The two blades of a pair of hand snips cross on this bolt. One turns on it; the other is fixed to it. Users reset the blades' rub as they wear, with a 13 mm spanner.

Depths from the outer face of the turning blade:
- 0 to 7.0 mm: turning blade, 9.00 mm bore, mouth chamfered 0.4 mm, on a 17 mm seat.
- 7.0 to 11.5 mm: fixed blade, 8.98 mm counterbore.
- 11.5 to 17.0 mm: fixed blade, M8 x 1 thread.
- 17.0 to 21.0 mm: thin M8 x 1 locknut.

Needs:
- carry 8 kN across the joint between the blades when the jaws jam, without loading the thread sideways;
- resist the blades being forced apart;
- go in up to 0.4 mm further than the depths above;
- survive rain;
- 20,000 a year.

The side load decides the shank. It is ground to 8.97 mm and 9.5 mm long, so it passes through the turning blade and 2.5 mm into the fixed blade's counterbore. In shear, 8,000 N/63 mm² is 127 MPa. Bending adds more, so the bolt is 23MnB4 heat-treated to class 10.9.

The M8 x 1 thread reaches full form 1.6 mm after the shank. That leaves 0.4 mm before the fixed blade's thread would stop it, which is the take-up. The bolt ends at 23 mm, 2 mm beyond the nut.

An 18 mm flange covers the blade's seat and keeps the blades from spreading. The 0.3 mm radius under it clears the bore's chamfer. The hexagon is 13 mm across flats.

Cold heading and thread rolling suit the quantity. The bolt is zinc-plated and baked before the shank and flange are ground, so the running faces keep their size. Grinding leaves those faces bare, so they are greased at assembly to keep rain from rusting them.

The part in FreeCAD (millimetres):

```python
"""Pivot bolt. z = 0 is the underside of the flange."""

from math import cos, radians, sin, sqrt, tan

import FreeCAD as App
import Part
from FreeCAD import Vector

BLADE_T = 6.5
NEAR_SEAT = (17, 0.5)
HEX_AF = 13
HEAD_H = 6.5
FLANGE_D = 18
FLANGE_H = 1
FLANGE_RISE = 0.7
BOLT_D = 8
BOLT_L = 23
POINT = 0.6
BORE, BORE_PLAY, END_PLAY = 9, 0.03, 0.01  # the near blade turns on a ground shank
PILOT = 2.5
NECK_R = 0.3
HEX_R = HEX_AF / sqrt(3)
NEAR_T = BLADE_T + NEAR_SEAT[1]
SHANK_L = END_PLAY + NEAR_T + PILOT


def hexagon(height):
    """Spanner flats, their corners chamfered on top."""
    cone = Part.makeCone(HEX_AF / 2 + height / tan(radians(30)), HEX_AF / 2 - 0.05, height)
    corners = [Vector(HEX_R * cos(radians(60 * i)), HEX_R * sin(radians(60 * i)), 0) for i in range(6)]
    outline = Part.makePolygon(corners + corners[:1])
    return Part.Face(outline).extrude(Vector(0, 0, height)).common(cone)


thread, shank, seat = BOLT_D / 2, (BORE - BORE_PLAY) / 2, FLANGE_H + FLANGE_RISE
profile = [(0, -BOLT_L), (thread - POINT, -BOLT_L), (thread, POINT - BOLT_L), (thread, -SHANK_L - POINT), (shank, -SHANK_L), (shank, 0),
           (FLANGE_D / 2, 0), (FLANGE_D / 2, FLANGE_H), (HEX_R + 0.1, seat), (0, seat)]
points = [Vector(x, 0, z) for x, z in profile]
bolt = Part.Face(Part.makePolygon(points + points[:1])).revolve(Vector(0, 0, 0), Vector(0, 0, 1), 360)
bolt = bolt.fuse(hexagon(HEAD_H)).removeSplitter()

neck = [e for e in bolt.Edges
        if isinstance(e.Curve, Part.Circle) and abs(e.Curve.Radius - shank) < 0.01 and abs(e.Curve.Center.z) < 0.01]
bolt = bolt.makeFillet(NECK_R, neck)

result = bolt
Part.show(result)
```
